A laminate tube, 58 mm across with a 1.5 mm wall, stands upright on a flat laminate base and carries a heavy probe. At launch it is pushed sideways with 300 N, 180 mm above the base. Design the stiffener that keeps its root from working loose. Two stand on each side of the tube, 9.5 mm in front of and behind its axis. The base reaches 70 mm from the axis, and its 2 mm top has a slot for each stiffener, 14.4 x 2.2 mm with round ends, centred 52 mm out. The tube's wall has the same slot upright, centred 57 mm above the base. The tube's bore must stay clear. It should weigh next to nothing and bear -100 C; eight are used a year.

The push makes 54 N m at the root. Across the 104 mm between the slots that is 520 N a side, or 260 N for each stiffener. A flat triangle carries this in its own plane, so 2 mm laminate sheet is enough, laser-cut and the same stuff as its neighbours, which lets it shrink with them in the cold.

It runs 42 mm along the base and 76 mm up the tube, and tapers to 4 mm at the top and 1 mm at the toe. The slot takes 14.4 mm of the foot's edge; the rest gives 56 mm² of bond, at about 4.6 MPa, which a structural epoxy bears, and the tab's flanks add 48 mm² in shear. Two 12 mm tabs place it without a jig and key the joint. They fit the straight part of the round-ended slots. As they point two ways, the stiffeners go into the tube first, and the tube is then lowered into the base with them. The tube's tab is 1.5 mm deep and ends just short of the bore. Because the tube curves away, only one edge of the heel touches it, and adhesive fills the rest.

The model, in CadQuery:

```python
"""Gusset. Lies flat: x runs out from the tower's axis, y up from the frame."""

import math
import cadquery as cq

FRAME_TOP = 51
FRAME_DECK = 2
SHOULDER_HALF = 70
TOWER_D, TOWER_WALL = 58, 1.5
TOWER_R = TOWER_D / 2
GUSSET_Y, GUSSET_T, GUSSET_TOP, GUSSET_TIP = 9.5, 2, 127, 4
GUSSET_TAB = 12
GUSSET_TAB_X = 52
GUSSET_TAB_Z = 108
GUSSET_HEEL = math.sqrt(TOWER_R**2 - (GUSSET_Y - GUSSET_T / 2) ** 2)


height, tab, reach = GUSSET_TOP - FRAME_TOP, GUSSET_TAB_Z - FRAME_TOP, GUSSET_HEEL - TOWER_WALL
gusset = (
    cq.Workplane("XY")
    .polyline([
        (GUSSET_HEEL, 0),
        (GUSSET_TAB_X - GUSSET_TAB / 2, 0),
        (GUSSET_TAB_X - GUSSET_TAB / 2, -FRAME_DECK),
        (GUSSET_TAB_X + GUSSET_TAB / 2, -FRAME_DECK),
        (GUSSET_TAB_X + GUSSET_TAB / 2, 0),
        (SHOULDER_HALF, 0),
        (SHOULDER_HALF, 1),
        (GUSSET_HEEL + GUSSET_TIP, height),
        (GUSSET_HEEL, height),
        (GUSSET_HEEL, tab + GUSSET_TAB / 2),
        (reach, tab + GUSSET_TAB / 2),
        (reach, tab - GUSSET_TAB / 2),
        (GUSSET_HEEL, tab - GUSSET_TAB / 2),
    ])
    .close()
    .extrude(GUSSET_T)
)

result = gusset
```
